Vacuum vessels with flat aluminium walls need a short connection to KF40 valves, two in each machine and 120 a year. The wall has a 37 mm port with four M5 threads on a 66 mm circle at 45°, and no seal groove; the valve's clamp needs a standard KF40 flange (55 mm outside, recess 41.2 x 2.5 mm, back sloped at 15°) whose face stands 40 mm from the wall. Up to 2.6 kg of valves hang 109 mm from the wall, vacuum in a bellows under them pulls them down with another 150 N, the gas carries oxygen and resist residues, and the screws are tightened with a straight key past the flange before the valve is fitted.

One turned piece avoids a weld in the vacuum wall. It starts as 85 mm round bar of 304L, which withstands the gas, and the 37 mm bore is drilled and bored out. Hollow bar would save the drilling, but in sizes that give the 80 mm base its stock bores start at 40 mm, which would leave nothing of the neck.

The base is 80 mm across and 10 mm thick. Since the wall is plain, the base carries the groove: 2.35 mm deep for a 3 mm O-ring, a squeeze of 22 % before metal meets metal. The groove ends at radius 26.5 mm, inside the 5.5 mm screw holes.

M5 cap heads reach in to radius 28.75 mm, and the KF flange ends at 27.5, so screws and key pass it. The neck, 40 mm outside with a 1.5 mm wall, leaves room behind the flange for the clamp.

The valves' weight and the bellows' pull, 176 N together, act 99 mm from the neck's root. That is 17 N m on 1680 mm³, or 10 MPa. The finished stub is passivated.

CAD program (build123d, mm):

```python
"""Pump stub."""

import math
from build123d import *

CLEAR = {3: 3.4, 4: 4.5, 5: 5.5, 6: 6.6, 8: 9}
X, Y, Z = Vector(1, 0, 0), Vector(0, 1, 0), Vector(0, 0, 1)
XY = Plane.XY
CUT = Mode.SUBTRACT
CENTRE = [(0, 0)]


def disc(d, w0, w1, at=CENTRE, on=XY, mode=Mode.ADD):
    """Circles about the given points, extruded from w0 to w1."""
    with BuildSketch(on.offset(min(w0, w1))) as sketch:
        with Locations(*at):
            Circle(d / 2)
    extrude(sketch.sketch, abs(w1 - w0), dir=on.z_dir, mode=mode)


def holes(d, w0, w1, at=CENTRE, on=XY):
    disc(d, w0, w1, at, on, CUT)


def outline(points, on=XY, r=0, grow=0):
    """A closed polygon with corners of radius r, grown all round."""
    with BuildSketch(on) as sketch:
        with BuildLine():
            Polyline(*points, close=True)
        make_face()
        if r:
            fillet(sketch.vertices(), r)
        if grow:
            offset(amount=grow)
    return sketch.sketch


def turned(profile, on=XY, mode=Mode.ADD):
    """A profile of (radius, height) revolved about a plane's normal."""
    section = Plane(on.origin, on.x_dir, -on.y_dir)
    revolve(outline(profile, section), Axis(on.origin, on.z_dir), mode=mode)


def circle(d, count, start=0):
    turns = [math.radians(start + 360 * k / count) for k in range(count)]
    return [(d / 2 * math.cos(a), d / 2 * math.sin(a)) for a in turns]


GROOVE_DEPTH, GROOVE_WIDTH = {2: 1.55, 3: 2.35, 4: 3.1, 5: 3.9}, {2: 2.7, 3: 4, 4: 5}


def ring_groove(d, cord, on):
    """The groove for an O-ring of mean diameter d, in the face whose outward normal is the plane's."""
    r0, r1, depth = (d - cord) / 2, (d - cord) / 2 + GROOVE_WIDTH[cord], GROOVE_DEPTH[cord]
    turned([(r0, 0), (r0, -depth), (r1, -depth), (r1, 0)], on, CUT)


def face(x=0, y=0, z=0, out=Z, across=None):
    """The plane of a face at a point: its normal points out, its first axis across."""
    return Plane((x, y, z), across or (Y if abs(out.X) > 0.9 else X), out)


STUB_SCREWS, STUB_L, STUB_SEAL_D, PIPE_BORE = circle(66, 4, 45), 40, 48, 37
KF_D = 55
KF_RECESS = 41.2
KF_RIM = 3
PIPE_D = 40
KF_SLOPE = math.tan(math.radians(15))


def kf_end(on, length):
    """A KF40 flange whose face is the plane on, with its neck behind it."""
    back = KF_RIM + (KF_D - PIPE_D) / 2 * KF_SLOPE
    turned([(KF_RECESS / 2, 0), (KF_D / 2, 0), (KF_D / 2, -KF_RIM), (PIPE_D / 2, -back), (PIPE_D / 2, -length), (PIPE_BORE / 2, -length),
            (PIPE_BORE / 2, -2.5), (KF_RECESS / 2, -2.5)], on)


with BuildPart() as part:
    kf_end(XY.offset(STUB_L), STUB_L)
    disc(80, 0, 10)
    holes(PIPE_BORE, 0, 10)
    ring_groove(STUB_SEAL_D, 3, face(out=-Z))
    holes(CLEAR[5], 0, 10, STUB_SCREWS)

result = part.part
```
